When a 12 kV vacuum interrupter breaks its current, metal vapour and droplets fly from the contacts, and this shield must keep them off the thin steel bellows below the moving one. It travels 11 mm with the moving stem, sitting on a spigot of 19.95 mm in the 1 mm gap between the stem's 28 mm shoulder and the back of a 56 mm contact cup; the bellows, 49 mm outside and 50 mm long when open, ends against its underside and has to be centred there while all of them are joined in a vacuum furnace. At assembly it passes through a 62 mm opening, and 4,500 are needed a year.

A cup turned upside down over the bellows' head does the job: vapour travels in straight lines from the contacts, and the floor, wider than they are, shades the whole bellows from it. The wall guards the upper folds from what rebounds off the interrupter's inside. I draw it from 1 mm stainless sheet, which fills the gap on the stem, withstands the furnace and gives off little gas in vacuum.

- **Outside 57 mm.** This is just wider than the contact cup, and leaves 2.5 mm all round in the 62 mm opening.
- **Inside bend of 3 mm.** The flat floor ends at a diameter of 49 mm, exactly the bellows' own, so the bend keeps the bellows from straying far. It doesn't centre it, since it rises so gently at first that 0.5 mm off centre lifts the edge by only 0.04 mm. The shield must gain three round pips, 3 mm across, half-sheared 0.5 mm out of the floor's underside as the hole is pierced. Their sides are upright, and with their outer edges on a 35.8 mm circle they hold the bellows by its 36 mm bore, in the furnace too. The wall then stands 3 mm clear of the folds.
- **Height 20 mm.** The wall covers 19 of the 50 mm of bellows. The blank is about 85 mm across, 1.5 times the cup, so one draw is enough.
- **Hole 20.1 mm.** It slips over the spigot with little play and is pierced after drawing.

CAD program (CadQuery, mm):

```python
"""Bellows shield, drawn open end up; in the interrupter it is the other way up, with the face at z = 0 against the contact cup."""

import cadquery as cq

SPIGOT_D = 20

BELLOWS_SHIELD = (SPIGOT_D / 2 + 0.05, 28.5, 20)
SHIELD_SHEET = 1
SHIELD_BEND = 3


def drawn_shield(hole, r, h):
    outer_bend = SHIELD_BEND + SHIELD_SHEET
    return (
        cq.Workplane("XZ")
        .moveTo(hole, 0)
        .lineTo(r - outer_bend, 0)
        .tangentArcPoint((r, outer_bend), relative=False)
        .lineTo(r, h)
        .lineTo(r - SHIELD_SHEET, h)
        .lineTo(r - SHIELD_SHEET, outer_bend)
        .tangentArcPoint((r - outer_bend, SHIELD_SHEET), relative=False)
        .lineTo(hole, SHIELD_SHEET)
        .close()
        .revolve(360, (0, 0, 0), (0, 1, 0))
    )


result = drawn_shield(*BELLOWS_SHIELD)
```
